In the cabin of a three-person submersible, three oxygen bottles stand on the floor and must stay upright when the boat rolls 30 degrees. Design what holds them. Two a year.

- Bottles: 100 mm diameter, 560 mm tall, 6 kg, side by side across the boat at 110 mm pitch. Crew lift them straight out to change them.
- Floor: one aluminium board, 6 mm thick, reaching 210 mm to each side of the middle bottle. Stay on this board.
- Fore and aft: 105 mm free ahead of the bottles' centreline, 90 mm behind it.
- The finished piece goes in through a hatchway with 430 mm clear.

The cabin is damp and salty. Avoid anything that burns easily or sheds grease near oxygen.

The floor carries the bottles' weight, so the rack only stops them tipping. At 30 degrees three bottles push sideways with 18 x 9.81 x 0.5 = 88 N at about 260 mm height, or 115 N at a rack 200 mm high.

One strip of 3 mm 5052-H32 aluminium does it, laser-cut and folded into a hat: a top with three holes, two legs and two lips on the floor. As a portal its legs see 115 x 200 / 4 / 195 mm³ = 29 MPa. The top is weakest beside the outer holes, 110 mm from the middle, where 27 mm of its width is left: 5750 N mm x 110 / 173.5 / 40.5 mm³ = 90 MPa, under 0.6 of the 160 MPa at which this sheet may yield. Bare aluminium needs no paint or grease.

The holes are 103 mm. Steel gas bottles are made to within 1% of their diameter, and one of 101 mm would not go into a hole of 100.6 mm. 103 mm also allows for bottles a little out of round; these then lift out freely yet hardly lean. At 110 mm pitch 7 mm of metal stays between the holes. The strip is 130 mm wide, leaving 13.5 mm in front and behind.

The lips end 205 mm from the middle, on the board. Each has one M6 clearance hole.

The top is 350 mm long over the legs, so that the outer holes end 2.5 x 3 + 3 = 10.5 mm from the legs' inner faces. At 340 mm only 5.5 mm would be left, and folding would pull them out of round. Each lip is 30 mm long, since 35 mm would take it to the board's very edge. The screw holes lie 190.5 mm from the middle.

The part in FreeCAD (millimetres):

```python
"""Oxygen rack."""

import math
import FreeCAD as App
import Part
from FreeCAD import Vector

SIDES = (-1, 1)  # starboard, port
CLEAR = {3: 3.4, 4: 4.5, 5: 5.5, 6: 6.6, 8: 9, 10: 11, 12: 13.5, 16: 17.5, 20: 22}  # ISO 273 clearance holes
LIP = 30
SHEET_T = 3
RACK_W = 130
RACK_H = 200
OXYGEN_YS = (-110, 0, 110)
OXYGEN_D = 100


def bore(shape, spots, d, depth):
    return shape.cut([Part.makeCylinder(d / 2, depth, p - Vector(0, 0, depth)) for p in spots])


def folded(line, radius, t, width):
    """Sheet that lies left of a line of (x, z), bent to an inner radius at each corner, centred on y."""
    points = [Vector(x, -width / 2, z) for x, z in line]
    ways = [(b - a).normalize() for a, b in zip(points, points[1:])]
    lefts = [Vector(-w.z, 0, w.x) for w in ways]
    edges = []
    for shift in (0, t):
        last = points[0] + lefts[0] * shift
        for k in range(1, len(ways)):
            turn = lefts[k - 1].dot(ways[k])
            r = radius + (t - shift if turn > 0 else shift)
            corner = points[k] + (lefts[k - 1] + lefts[k]) * (shift / (1 + ways[k - 1].dot(ways[k])))
            half = ways[k - 1].getAngle(ways[k]) / 2
            reach = r * math.tan(half)
            start = corner - ways[k - 1] * reach
            middle = corner + (ways[k] - ways[k - 1]).normalize() * (r / math.cos(half) - r)
            edges.append(Part.LineSegment(last, start).toShape())
            last = corner + ways[k] * reach
            edges.append(Part.Arc(start, middle, last).toShape())
        edges.append(Part.LineSegment(last, points[-1] + lefts[-1] * shift).toShape())
    edges.append(Part.LineSegment(points[0], points[0] + lefts[0] * t).toShape())
    edges.append(Part.LineSegment(points[-1], points[-1] + lefts[-1] * t).toShape())
    section = Part.Face(Part.Wire(Part.sortEdges(edges)[0]))
    return section.extrude(Vector(0, width, 0))


RACK_L = 2 * OXYGEN_YS[-1] + OXYGEN_D + 30  # keeps the outer holes 10.5 off the legs, so that they stay round when it is folded
RACK_SCREWS = [(s * (RACK_L / 2 + LIP / 2 + 0.5), RACK_W / 2 - 30) for s in SIDES]


def hat_line(length, height, t):
    """For folded(): a top between two legs, each with a lip on the floor."""
    x = length / 2 - t
    return [(-x - t - LIP, 0), (-x, 0), (-x, height - t), (x, height - t), (x, 0), (x + t + LIP, 0)]


RACK_LINE = hat_line(RACK_L, RACK_H, SHEET_T)

part = folded(RACK_LINE, SHEET_T, SHEET_T, RACK_W)
part = bore(part, [Vector(y, 0, RACK_H) for y in OXYGEN_YS], OXYGEN_D + 3, SHEET_T)  # bottles vary by 1%, and may be a little out of round
part = bore(part, [Vector(x, y, SHEET_T) for x, y in RACK_SCREWS], CLEAR[6], SHEET_T)

result = part
Part.show(result)
```
